Two plain wheels carry one end of a heavy garden grill, which is rolled over paving a few times a year and otherwise stands still in sun and rain.

Measured from the inner end of the hub:
- The axle is 12 mm steel, 102 mm above the ground, and ends at 46 mm.
- Washers of 24 mm hold the hub, with 28.6 mm between them. A nut 18 mm across flats follows the outer one.
- A thin domed steel cap, 161.3 mm across, 0.6 thick and 6.6 high, must snap in from outside and hide the nut and the axle's end.
- The wheel turns in an arch of 106 mm radius.
- Load: 500 N on each wheel.
- Quantity: 6,000 a year.

Slow, rare rolling needs no bearing: 500 N on a 12.3 x 28 mm bore is only 1.5 MPa, which polypropylene carries. It also stands rain, and black shields it from sun. At 6,000 a year an injection mould pays.

The axle's height fixes the diameter at 204 mm. A solid rim would sink and cool slowly, so the rim is a hollow ring with walls of about 3 mm, 44 mm wide, with 18 ribs under the tread. A 3 mm disc at the inner side joins it to the hub, stiffened by six ribs. This leaves a deep recess outside for washer and nut.

Six short ribs seat the cap at 41.4 mm, where its dome clears the axle's end by 1.4 mm. Three barbs overlap the cap's edge by 0.8 mm. Windows in the disc let the mould form their undersides without slides. The bore is cored, then drilled to size.

The model, in CadQuery:

```python
"""Wheel."""

import cadquery as cq

WHEEL_R = 102
WHEEL_W = 44
HUB_R = 81
HUB_L = 28
HUB_CAP_Z, BARB_R, BARB_Z, WHEEL_BORE = 41.4, 79.85, 42.2, 12.3


def rounded(points, radii):
    """A polygon with a radius at each corner."""
    sketch = cq.Sketch().polygon([*points, points[0]])
    for p, r in zip(points, radii):
        if r:
            sketch = sketch.reset().vertices(cq.selectors.NearestToPointSelector((*p, 0))).fillet(r)
    return sketch.reset()


def turned(points, radii=()):
    """A half section (radius, height) revolved about z."""
    return cq.Workplane("XZ").placeSketch(rounded(points, radii)).revolve(360, (0, 0, 0), (0, 1, 0))


def blade(length, thick, start, rise):
    return cq.Workplane("XY", origin=(0, 0, start)).rect(length, thick).extrude(rise, taper=0.6)


def around(body, radius, count, start=0):
    """Copies of a body, evenly spaced on a circle about z."""
    return (
        cq.Workplane("XY")
        .polarArray(radius, start, 360, count)
        .eachpoint(lambda loc: body.val().moved(loc))
    )


def barb_windows():
    """Openings in the disc and the rim's inner wall, through which the mould forms the undersides of the barbs."""
    return around(blade(9, 12, 0, BARB_Z), HUB_R + 1.5, 3, 30)


r, w, bore = WHEEL_R, WHEEL_W, WHEEL_BORE / 2
section = [(bore, 0), (HUB_R + 2.6, 0), (HUB_R + 3.2, w - 3), (r - 3.6, w - 3), (r - 3, 0), (r, 0), (r - 0.6, w), (HUB_R, w),
           (HUB_R - 0.6, 3), (bore + 3.6, 3), (bore + 3.2, HUB_L), (bore, HUB_L)]
ribs = [(bore + 2, HUB_R + 1, 6, 2, HUB_L - 5), (HUB_R - 6, HUB_R + 1, 6, 2, HUB_CAP_Z - 2), (HUB_R + 2, r - 2, 18, w - 2, 6 - w)]

wheel = turned(section, [0, 0, 1, 1.5, 0, 0, 4, 0, 1.5, 1.5])
for inner, outer, count, start, rise in ribs:
    wheel = wheel.union(around(blade(outer - inner, 2.2, start, rise), (inner + outer) / 2, count))
wheel = wheel.cut(barb_windows())

barb = (
    cq.Workplane("XZ")
    .polyline([(BARB_R, BARB_Z), (HUB_R + 1, BARB_Z), (HUB_R + 1, w), (HUB_R, w), (BARB_R, BARB_Z + 0.3)])
    .close()
    .extrude(4, both=True)
)
for turn in (30, 150, 270):  # the hub cap snaps in under three barbs
    wheel = wheel.union(barb.rotate((0, 0, 0), (0, 0, 1), turn))

wheel = wheel.cut(around(blade(3, 4, w, -20), r, 40))  # tread

result = wheel
```
